Between a robot's standard tool face and the frame of its gripper sits one adapter. The tool face, our datum, follows ISO 9409-1-50-4-M6: a Ø31.5 H7 recess 6.2 mm deep, four M6 threads on Ø50 at 45°, and a Ø6 H7 pin hole on the same circle at 0°. An electric plug of Ø10 mm must pass through the centre. The frame's foot stands 8 mm above the face; it is 22 mm wide and 39 mm long, lies square to the direction of the pin hole, and has two M3 threads, 7 mm long, 11 mm either side of the axis along its length. With the frame on, the M6 screws must still be reachable. The worst knock is 130 N on the jaws from any side, 180 mm out. Annual need: 1,000.

The frame must be fastened from below and the adapter from above, so the two sets of screws face opposite ways. The body is a Ø63 mm disc, 8 mm thick, with a Ø31.46 mm pilot that enters the recess by 4 mm. The M3 heads are sunk into the pilot's underside, clear of the recess floor.

The M6 heads sit in Ø10.5 mm counterbores over 3 mm of metal. These start 12.4 mm from the centre line, beside the frame's 11 mm half width, so a key passes. A Ø6 mm pin is pressed into the disc and sets the angle. The plug passes a Ø12 mm bore.

The knock bends the frame's joint with 130 × 0.172 = 22 Nm. Over the 11 mm to the foot's edge, each M3 screw takes about 1,000 N, which it bears. Turned 6061-T6 is light and accurate.

The part in CadQuery (millimetres):

```python
"""Gripper mount."""

import cadquery as cq

EDGE = 0.4  # lead-in chamfer
CLEAR = {2: 2.4, 2.5: 2.9, 3: 3.4, 4: 4.5, 5: 5.5, 6: 6.6}
TIGHT = 0.02  # a hole that holds an m6 pin is reamed so much under size
ISO_BOSS_R = 31.5
ISO_CIRCLE_R = 25
ISO_PILOT_R = 15.75
ISO_PIN = 6
MOUNT_T = 8
FRAME_SCREWS = [(0, 11), (0, -11)]
MOUNT_SEAT, FRAME_SCREW_SEAT = 3, -0.5

pilot = (
    cq.Workplane("XY")
    .circle(ISO_PILOT_R - 0.02)
    .extrude(-4)
    .faces("<Z")
    .edges()
    .chamfer(EDGE)
)

# mates with ISO 9409-1-50-4-M6
part = (
    cq.Workplane("XY")
    .circle(ISO_BOSS_R)
    .extrude(MOUNT_T)
    .edges("%CIRCLE")
    .chamfer(EDGE)
    .union(pilot)
)

top = cq.Workplane("XY", origin=(0, 0, MOUNT_T))
part = (
    part.copyWorkplane(top)
    .hole(2 * 6)
    .faces(">Z")
    .edges(cq.selectors.RadiusNthSelector(0))
    .chamfer(EDGE)
    .faces("<Z")
    .edges(cq.selectors.RadiusNthSelector(0))
    .chamfer(0.8)
)

part = (
    part.copyWorkplane(top)
    .polarArray(ISO_CIRCLE_R, 45, 360, 4)
    .cboreHole(CLEAR[6], 10.5, MOUNT_T - MOUNT_SEAT)
    .copyWorkplane(top)
    .pushPoints([(ISO_CIRCLE_R, 0)])
    .hole(ISO_PIN - TIGHT)
    .copyWorkplane(top)
    .pushPoints(FRAME_SCREWS)
    .hole(CLEAR[3])
    .copyWorkplane(cq.Workplane("XY", origin=(0, 0, FRAME_SCREW_SEAT)))
    .pushPoints(FRAME_SCREWS)
    .hole(5.8, 4)
)

result = part
```
